A plastic tube slides once, 16 mm, in a metal bore, pushed by arc gas behind it. Between the two is a gap of 0.15 mm a side. Please close that gap, so that the first gas builds pressure instead of leaking past.

The tube is 24.2 mm outside, with a groove 22.5 mm across and 13 mm wide. The bore is 24.5 mm, and the tube enters it greased, through tapered mouths 26.2 mm across. Whatever you choose goes on over the tube's end by hand.

It must add little to the sliding friction, which a sprung contact sets at 280 N, and still seal after years at up to 90 °C. It works once; the close gap does the throttling if the seal is blown away later. One is used in each of 20,000 plugs a year.

A solid rubber ring would seal, but its grip would add to the 280 N and vary with tolerances. Closed-cell EPDM foam is soft, holds gas and stands 90 °C. The grease must be silicone, because mineral grease swells EPDM.

The band is 1.5 mm thick. Between groove and bore there is (24.5 − 22.5) / 2 = 1.0 mm, so it is squeezed by a third: light to slide, with 0.5 mm of spring to lose as the foam slowly sets. In years at 90 °C closed-cell EPDM can lose most or all of that, so it is not yet shown that the band still seals then. Before the foam is ordered, bands held at 1.0 mm must be aged hot, and must still spring back to more than 1.0 mm. Free, it is 25.5 mm across and enters the 26.2 mm mouths without catching.

It is a length cut from extruded tube, so it has no glued seam to leak or open while it is stretched over the 24.2 mm end. Its bore equals the groove's diameter.

A width of 12 mm leaves 0.5 mm of play at each side of the groove, room for the foam to spread when it is squeezed.

The part in build123d (millimetres):

```python
"""Gas seal. Seamless band of closed-cell foam at its free thickness; the metal bore around it squeezes it by a third."""

from build123d import *

SEAL_SEAT_D = 22.5
SEAL_T = 1.5
SEAL_W = 12

with BuildPart() as seal:
    with BuildSketch():
        Circle(SEAL_SEAT_D / 2 + SEAL_T)
        Circle(SEAL_SEAT_D / 2, mode=Mode.SUBTRACT)
    extrude(amount=SEAL_W)

result = seal.part
```
